300 a year: the mounting plate for the wire feeder on a soldering robot's head. It closes the front of a sheet-metal box 93 wide and 120 high.

Datum: the box's lower left corner, x right, z up. The box has M3 nuts at x = 7.5 and 85.5, z = 5 and 115, reached from the front.

In front stand these, each with a thread in its foot, and all fitted before the plate goes on the box:
- drive block, M3 at (71, 52), (71, 68) and (62, 33.7);
- wire outlet, M3 at (86, 32) and (86, 44);
- two wire guides, M4 at (86, 72) and (86, 82), the upper one ending at z = 86;
- a cover's post, M3 at (8, 58);
- reel spindle, M5, 11 mm in diameter and 78 long, at x = 77.

The spindle's height is yours, but a 75 mm reel with a 20 mm bore must hang clear of the guides. The reel weighs 1 kg, and someone may pull the spindle's end with 50 N. A motor lead passes at (18, 60) in a grommet for a 9 mm hole.

The reel decides the outline. Its 20 mm bore lets it hang 4.5 mm below the centre of the 11 mm spindle. With a radius of 37.5 mm above guides that end at z = 86, the spindle must stand higher than 128, which is above the box. I put it at z = 129, which leaves at least 1 mm clear, and carry it on a lobe 16 mm wide that rises to z = 137. The rest of the plate stays at the box's 93 x 120 mm.

The lobe has nothing behind it, so the plate must be stiff by itself. The lobe is 6 mm thick and weakest across the spindle's countersunk hole. There a pull of 50 N at 81 mm gives at most 50 x 81 / 44 = 92 MPa, which 6061 carries easily. Radii of 3.5 mm join it to the plate.

Six millimetres also sink every countersunk head. The screws for the blocks, guides, post and spindle enter from behind, so the feeder is built up on the bench. Only the four box screws enter from the front. Both faces are milled, one set-up each.

The model, in FreeCAD:

```python
"""Feeder plate."""

import FreeCAD as App
import Part
from FreeCAD import Vector
from math import radians, tan

BACK = Vector(0, 1, 0)
FRONT = Vector(0, -1, 0)
BOTH = (-1, 1)
CLEARANCE = {2.5: 2.9, 3: 3.4, 4: 4.5, 5: 5.5, 6: 6.6, 8: 9}
FEEDER_WIDE, FEEDER_HIGH, FEEDER_THICK = 93, 120, 6
WIRE_X = 86
ROLLER_Z = 60
PIVOT_Z = 33.7
GUIDE_Z = (72, 82)
POST_AT = (8, 58)
SPINDLE_AT = (77, 129)
LOBE_R = 8
FEED_LEAD_X = 18


def about(half, middle=0):
    return middle - half, middle + half


def square(wide, long, at=(0, 0)):
    return [(at[0] + i * wide / 2, at[1] + j * long / 2) for i in BOTH for j in BOTH]


def prism(corners, thick):
    """A plate along Y through corners (x, z, fillet radius)."""
    points = [Vector(x, 0, z) for x, z, radius in corners]
    solid = Part.Face(Part.makePolygon(points + points[:1])).extrude(BACK * thick)
    for x, z, radius in corners:
        middle = Vector(x, thick / 2, z)
        edges = [e for e in solid.Edges if e.CenterOfMass.distanceToPoint(middle) < 0.001]
        solid = solid.makeFillet(radius, edges)
    return solid


def cone(d, point, way, angle=90):
    return Part.makeCone(d / 2, 0, d / 2 / tan(radians(angle / 2)), point, way)


def hole(d, point, way, deep):
    return Part.makeCylinder(d / 2, deep, point, way)


def clear(shape, *patterns):
    """Clearance holes; countersunk screws get their cone."""
    for d, way, points in patterns:
        for p in points:
            shape = shape.cut(hole(CLEARANCE[d], p, -way, FEEDER_THICK))
            shape = shape.cut(cone(2.24 * d, p, -way))
    return shape


# Countersunk screws: diameter, the way their heads look, where their heads bear
FEEDER_PLATE_SCREWS = (3, FRONT, [Vector(x, 0, z) for x, z in square(78, 110, (FEEDER_WIDE / 2, FEEDER_HIGH / 2))])
FEEDER_BLOCK_SCREWS = (3, BACK, [Vector(x, FEEDER_THICK, z) for x, z in ((71, 52), (71, 68), (62, PIVOT_Z))])
OUTLET_SCREWS = (3, BACK, [Vector(WIRE_X, FEEDER_THICK, z) for z in (32, 44)])
GUIDE_SCREWS = (4, BACK, [Vector(WIRE_X, FEEDER_THICK, z) for z in GUIDE_Z])
SPINDLE_SCREW = (5, BACK, [Vector(SPINDLE_AT[0], FEEDER_THICK, SPINDLE_AT[1])])
GUARD_POST_SCREW = (3, BACK, [Vector(POST_AT[0], FEEDER_THICK, POST_AT[1])])

(left, right), top = about(LOBE_R, SPINDLE_AT[0]), SPINDLE_AT[1] + LOBE_R
lobe = [(right, FEEDER_HIGH, 3.5), (right, top, LOBE_R - 0.5), (left, top, LOBE_R - 0.5), (left, FEEDER_HIGH, 3.5)]
part = prism([(0, 0, 2), (FEEDER_WIDE, 0, 2), (FEEDER_WIDE, FEEDER_HIGH, 2), *lobe, (0, FEEDER_HIGH, 2)], FEEDER_THICK)
part = clear(part, FEEDER_PLATE_SCREWS, FEEDER_BLOCK_SCREWS, OUTLET_SCREWS, GUIDE_SCREWS, SPINDLE_SCREW, GUARD_POST_SCREW)
part = part.cut(hole(9, Vector(FEED_LEAD_X, 0, ROLLER_Z), BACK, FEEDER_THICK))

result = part
Part.show(result)
```
